Eight M10 cap screws hold the lift column between two pairs of cross members, and each needs a seat. The cross members are 40 x 40 mm steel tube with a 3 mm wall. Taking the tube's column side as zero, the column's 12 mm thick tapped plate begins 3 mm beyond it, behind a shim. The screw comes in from the other side, at 40 mm.

On that side, at two of the eight, a battery stands 11 mm from the tube and can shift 4 mm toward it. An M10 head is 16 mm across and 10 mm high. Screws are tightened to about 15 kN, and the tube must not be squeezed flat. We can drill the tube right through, up to 25 mm. The place is sheltered but damp. We use 400 a year.

With the battery shifted there are 7 mm left, and the screw head is 10 mm high, so it can't sit on the tube's face. I sink it inside the tube.

The sleeve is turned from S235, 22 mm across and 40 mm long, and is welded into holes through both walls. From the outer end a 17 mm bore runs 20 mm deep, which takes the head with 10 mm to spare. Below it an 11 mm hole clears the screw. The wall round the head is 2.5 mm.

The clamp force goes through the solid inner half, not the tube: 15 kN on 285 mm² is 53 MPa, and 141 MPa directly under the head. With 20 mm of sleeve, 3 mm of shim and 12 mm of plate, a stock 35 mm screw uses the whole thread. Both ends have a 0.5 mm chamfer. It is coated with the frame.

The part in build123d (millimetres):

```python
"""Column sleeve. Sinks a column screw's head in the cross member, whose face stands 11 from the battery, or 7 once that has shifted."""

from build123d import *

CLEAR = {2: 2.2, 2.5: 2.7, 3: 3.4, 4: 4.5, 5: 5.5, 6: 6.6, 8: 9, 10: 11, 16: 16.5}  # clearance drills
CAP_HEAD = {2: (3.8, 1.5), 2.5: (4.5, 2), 3: (5.5, 2.5), 4: (7, 3), 5: (8.5, 4), 6: (10, 5), 8: (13, 6), 10: (16, 8), 16: (24, 14)}  # ISO 4762: head, key


def section(*corners):
    """Half section for a revolve about z; a corner is (diameter, z) or (diameter, z, chamfer)."""
    points, out = [Vector(c[0] / 2, c[1]) for c in corners], []
    for k, (corner, here) in enumerate(zip(corners, points)):
        ends = (points[k - 1], points[(k + 1) % len(points)])
        out += [here + (end - here).normalized() * corner[2] for end in ends] if len(corner) > 2 else [here]
    with BuildSketch(Plane.XZ) as half:
        outline(*out)
    return half.sketch


def outline(*points, mode=Mode.ADD):
    """A polygon in the open sketch, whichever way round its corners are listed."""
    points = [tuple(p)[:2] for p in points]
    area = sum(a[0] * b[1] - a[1] * b[0] for a, b in zip(points, points[1:] + points[:1]))
    return Polygon(*(points if area > 0 else points[::-1]), align=None, mode=mode)


TUBE = 40
COLUMN_SLEEVE_D = 22
COLUMN_BOLT_SINK = 20

floor, room = TUBE - COLUMN_BOLT_SINK, CAP_HEAD[10][0] + 1
with BuildPart() as sleeve:
    revolve(section((CLEAR[10], 0), (COLUMN_SLEEVE_D, 0, 0.5), (COLUMN_SLEEVE_D, TUBE, 0.5), (room, TUBE), (room, floor), (CLEAR[10], floor)), Axis.Z)

result = sleeve.part
```
